Design the hull that turns our 27 g toy quadcopter into a hovercraft for smooth, dry floors. Two level front rotors blow down into it; two raised rear ones push.

Datum: floor, midway between the rotor axes, y aft, in mm.
- The craft's flat pan rests at z 20.
- Front rings: 34 across, flaring above z 25.2 to 36 at the lip, centred at (±26.5, -26.5), z 20.8 to 26.8. A 3.4 wide arm leaves each diagonally inward. A tab at each ring's foot reaches 18.1 from the rotor axis. Motors hang inside to z 4.5.
- Raised rear rings: 34 across, flaring forward of y 12.2 to 36 at the lip, centred at x ±26.5, z 38.5, between y 10.6 and 16.6.
- Battery rails hang to z 8.5 from y -7.6 to 7.1, and aft of y 9.6 only to z 15.5; outer faces at x ±11.05. The battery, 19 wide, starts at y -14 behind a stop 1.1 thick; its underside is at z 9.5. Battery and leads leave astern.
- Each rail has a bead at y -3, 3.9 wide, 0.9 proud, upper face sloping from z 15.3 to 14.6.

A child must snap the craft in and pull it out by hand. Limits: 125 wide, 140 long. 100,000 a year.

The hull has to hold an air cushion, locate four rings and release by hand, at very little mass. I mould it in polypropylene as one open shell, 0.8 mm thick, with sloping sides and a round bow.

Collars of 36.4 mm bore take the front rings, with 4.6 mm notches for the arms. Their seats lie at z 20.7, 0.1 mm under the rings, so the pan alone sets the height. Forks with a 6.6 mm gap and flared mouths guide the rear rings.

The battery hangs in a channel whose floor, at z 8.2, clears the rails by 0.3 mm and is open astern. From that floor rise two hooks, 1.3 mm thick, that overlap the beads by 0.75 mm. Both barb and bead slope, so a firm pull frees them. Windows under the barbs let the mould's core form them without slides.

The model, in CadQuery:

```python
"""Hull. One open chamber, for smooth floors: it doesn't float. The stern rim skims with 0.1 N, whose drag is an eighth of the rear thrust."""

import math
import cadquery as cq

ROTOR = 26.5  # rotor axes from the middle, each way
SHAFT_Y = 12.7
SHAFT_Z = 24.7
DRAFT, RIB_DRAFT, SHUT_OFF = 1, 0.6, 3  # lean of moulded walls, of ribs, and of the edges of windows
RING_R = 17
RING_Z = 20.8
RING_TOP = 26.8
FLARE_Z = 25.2  # where the bell mouth begins
RAIL_T = 1.3
BARB_LAND, BARB_RETURN = 0.3, 52  # of all catches; the return face's angle to the pull
CELL_W = 19
CELL_PLAY = 0.5  # the bay is 19.5 x 10.5
RAIL_X = (CELL_W + CELL_PLAY) / 2
RAIL_OUT = RAIL_X + RAIL_T
DECK_Z, BAND_Z = 20, 4
HULL_WALL = 0.8  # an open-bottomed shell
BOW_Y, STERN_Y, DECK_R, FLARE, STERN_CORNER = -36.3, 27.5, 50.6, 5.2, 13
SEAT_R, SEAT_TOP, SKIRT_Z, SEAT_NOTCH_W = 18.2, 26.5, 14.7, 4.6
THROAT_R, SKIRT_GAP_W, SEAT_PLAY = 16.5, 13, 0.1  # the chassis stands on the deck, and the rings just clear their seats
CHANNEL_X, CHANNEL_Z = 11.7, 8.2
CATCH_Y, CATCH_Z, CATCH_W, CATCH_T, CATCH_TOP = -3, 15.2, 5.4, 1.3, 17.8  # two hooks rise from the channel's floor, each in a bay
CATCH_GRIP = 0.75
CATCH_PLAY = 0.15
BEAD_W = 4
BAY_X, BAY_L = 14.8, 7.4
CHANNEL_PLAN = [(4.5, -16.6), (8.5, -15.8), (10.1, -14.4), (CHANNEL_X, CATCH_Y - BAY_L / 2), (BAY_X, CATCH_Y - BAY_L / 2), (BAY_X, CATCH_Y + BAY_L / 2), (CHANNEL_X, CATCH_Y + BAY_L / 2), (CHANNEL_X, 40)]
RAMP_Y, RAMP_ANGLE = 12, 3  # behind the low part of the battery rails the channel's floor climbs to the stern
FORK_W, FORK_T, FORK_TOP, FORK_PLAY, FORK_LEAD = 5, 1.8, 23.4, 0.3, (1.1, 1.6)
DIMPLE_Y, DIMPLE_D = -60.7, 3.5
DIMPLE_DEPTH = DIMPLE_D / 2 / math.tan(math.radians(59))


def tan(degrees):
    return math.tan(math.radians(degrees))


def both_sides(half):
    """A plan outline from its left half, bow first."""
    return [*half, *((-x, y) for x, y in reversed(half))]


def pair(at):
    return [(at[0], at[1]), (-at[0], at[1])]


def duct_place(side, end):
    """Where a duct stands, its own x pointing along the arm; end is -1 in front and 1 at the rear."""
    return cq.Location((side * ROTOR, end * ROTOR, 0), (0, 0, 1), math.degrees(math.atan2(-end, -side)))


BEAD_X = RAIL_OUT + CATCH_PLAY + CATCH_GRIP


def catch_z(x):
    """The face on which hook and bead meet."""
    return CATCH_Z - (x - RAIL_OUT - CATCH_PLAY) / tan(BARB_RETURN)


def window(x0, x1, y, long, bottom, top, leans):
    """The room for the mould's steel beside a catch or ledge, from its end at bottom; leans: its inner and outer face's."""
    wires = []
    for z in (bottom, top):
        inner, outer, half = x0 - abs(z - bottom) * tan(leans[0]), x1 + abs(z - bottom) * tan(leans[1]), long / 2 + abs(z - bottom) * tan(SHUT_OFF)
        wires.append(cq.Workplane("XY", origin=((inner + outer) / 2, y, z)).rect(outer - inner, 2 * half).val())
    return cq.Workplane(obj=cq.Solid.makeLoft(wires))


def hull_plan(z, grow):
    """The hull's outline at a height, so much outside the deck's edge."""
    half, stern, corner = DECK_R + grow, STERN_Y + grow, STERN_CORNER + grow
    return (
        cq.Workplane("XY", origin=(0, 0, z))
        .moveTo(half, BOW_Y)
        .lineTo(half, stern - corner)
        .tangentArcPoint((half - corner, stern), relative=False)
        .lineTo(corner - half, stern)
        .tangentArcPoint((-half, stern - corner), relative=False)
        .lineTo(-half, BOW_Y)
        .threePointArc((0, BOW_Y - half), (half, BOW_Y))
        .close()
    )


def channel(wall):
    """Channel for the cell, open to the stern."""
    floor = CHANNEL_Z - wall
    depth = DECK_Z + 1 - floor
    top = (
        cq.Workplane("XY", origin=(0, 0, DECK_Z + 1))
        .polyline(both_sides(CHANNEL_PLAN))
        .close()
        .offset2D(wall + 0.3, "intersection")
        .val()
    )
    bottom = top.offset2D(-depth * tan(1.5 * DRAFT), "intersection")[0].moved(cq.Location((0, 0, -depth)))
    ramp = (
        cq.Workplane("YZ")
        .polyline([
            (RAMP_Y - 20, floor - 20 * tan(RAMP_ANGLE)),
            (RAMP_Y + 40, floor - 20 * tan(RAMP_ANGLE)),
            (RAMP_Y + 40, floor + 40 * tan(RAMP_ANGLE)),
        ])
        .close()
        .extrude(2 * BAY_X, both=True)
    )
    return cq.Workplane(obj=cq.Solid.makeLoft([top, bottom])).cut(ramp)


def hull_body(wall=0.0):
    """The hull as a solid with its channel and dimple, or what lies a wall's thickness inside it."""
    slope = FLARE / (DECK_Z - BAND_Z)
    side = wall * math.hypot(1, slope)
    body = hull_plan(BAND_Z, FLARE - side).extrude(DECK_Z - wall - BAND_Z, taper=math.degrees(math.atan(slope)))
    if not wall:
        body = body.faces(">Z").edges().fillet(0.6)
    body = body.union(hull_plan(0, FLARE - side + BAND_Z * tan(DRAFT)).extrude(BAND_Z, taper=DRAFT))
    dimple = cq.Solid.makeCone(0, DIMPLE_D, 2 * DIMPLE_DEPTH, pnt=cq.Vector(0, DIMPLE_Y, DECK_Z - DIMPLE_DEPTH - 1.2 * wall))  # the sprue's dimple
    return body.cut(channel(wall)).cut(cq.Workplane(obj=dimple))


HOOK_X, BARB_W = BEAD_X + CATCH_PLAY, BEAD_W + 2 * CATCH_PLAY  # the arm is wider than its barb, and covers the window's edge


def hook_window():
    """Through the channel's floor, up to the left hook's barb."""
    return window(RAIL_OUT + CATCH_PLAY - 0.1, HOOK_X + 0.05, CATCH_Y, BARB_W, CATCH_Z + BARB_LAND / 2, CHANNEL_Z - HULL_WALL, (SHUT_OFF, RIB_DRAFT))


def hook():
    """The left hook, which holds the chassis down on the deck."""
    tip, root, lean = RAIL_OUT + CATCH_PLAY, CHANNEL_Z - HULL_WALL / 2, (CATCH_TOP - CHANNEL_Z) * tan(RIB_DRAFT)
    back = HOOK_X + CATCH_T
    arm = [(HOOK_X + lean, root), (back + lean, root), (back, CATCH_TOP), (HOOK_X + 0.3, CATCH_TOP), (HOOK_X, CATCH_TOP - 0.6), (HOOK_X, catch_z(HOOK_X))]
    barb = [(HOOK_X + 0.3, catch_z(HOOK_X)), *arm[3:5], (tip, CATCH_Z + BARB_LAND), (tip, CATCH_Z), arm[-1]]
    across = cq.Workplane("XZ", origin=(0, CATCH_Y, 0))
    sides = cq.Workplane("XY", origin=(HOOK_X, CATCH_Y, root)).rect(CATCH_W, CATCH_W).extrude(DECK_Z - root, taper=RIB_DRAFT)
    return (
        across.polyline(arm).close().extrude(CATCH_W, both=True)
        .union(cq.Workplane("XZ", origin=(0, CATCH_Y, 0)).polyline(barb).close().extrude(BARB_W / 2, both=True))
        .intersect(sides)
    )


outer, up, down, seat = SEAT_R + HULL_WALL, (SEAT_TOP - DECK_Z) * tan(DRAFT), (DECK_Z - SKIRT_Z) * tan(DRAFT), RING_Z - SEAT_PLAY
# collar with a seat for the ring, and a skirt under the deck
collar = (
    cq.Workplane("XZ")
    .polyline([(THROAT_R, seat - HULL_WALL), (SEAT_R - down, seat - HULL_WALL), (SEAT_R, SKIRT_Z), (outer - down, SKIRT_Z), (outer + up, DECK_Z - HULL_WALL / 2), (outer, SEAT_TOP), (SEAT_R + 0.3, SEAT_TOP), (SEAT_R + 0.15, SEAT_TOP - 0.4), (SEAT_R + 0.05, seat), (THROAT_R, seat)])
    .close()
    .revolve(360, (0, 0, 0), (0, 1, 0))
)
notch = cq.Workplane("XY", origin=(SEAT_R, 0, seat - HULL_WALL)).box(6, SEAT_NOTCH_W, 8, centered=(True, True, False))  # the arm passes here
skirt_gap = (
    cq.Workplane("YZ")
    .polyline([(-SKIRT_GAP_W / 2, SKIRT_Z - 1), (SKIRT_GAP_W / 2, SKIRT_Z - 1), (SKIRT_GAP_W / 2 - 0.4, DECK_Z - HULL_WALL), (0.4 - SKIRT_GAP_W / 2, DECK_Z - HULL_WALL)])
    .close()
    .extrude(outer + 1)
)
collar = collar.cut(notch).cut(skirt_gap)

front, back = SHAFT_Y + SHAFT_Z - RING_TOP - FORK_PLAY, SHAFT_Y + SHAFT_Z - RING_Z + FORK_PLAY
# takes an upright rear ring, and leads it in
fork = (
    cq.Workplane("XY", origin=(0, 0, DECK_Z))
    .pushPoints([(0, front - FORK_T / 2), (0, back + FORK_T / 2)])
    .rect(FORK_W, FORK_T)
    .extrude(FORK_TOP - DECK_Z, taper=DRAFT)
)
mouth = [(front, FORK_TOP - FORK_LEAD[1]), (back, FORK_TOP - FORK_LEAD[1]), (back + FORK_LEAD[0], FORK_TOP), (front - FORK_LEAD[0], FORK_TOP)]
fork = fork.cut(cq.Workplane("YZ").polyline(mouth).close().extrude(FORK_W, both=True))
rest = SHAFT_Z + ROTOR - SHAFT_Y - RING_R - 0.2
rest_l = FLARE_Z - RING_Z + FORK_PLAY
fork = fork.union(
    cq.Workplane("XY", origin=(0, back + FORK_T / 2 - rest_l, DECK_Z))
    .box(HULL_WALL, rest_l, rest - DECK_Z, centered=(True, False, False))
)

part = hull_body().cut(hull_body(HULL_WALL))
part = part.cut(cq.Workplane("XY").pushPoints(pair((ROTOR, -ROTOR))).circle(SEAT_R + HULL_WALL / 2).extrude(2 * SEAT_TOP))
for side in (1, -1):
    part = part.union(cq.Workplane(obj=collar.val().moved(duct_place(side, -1))))
for x, y in pair((ROTOR, 0)):
    part = part.union(fork.translate((x, y, 0)))
opening, catch = hook_window(), hook()
part = part.cut(opening).cut(opening.mirror("YZ"))
part = part.union(catch).union(catch.mirror("YZ"))

result = part
```
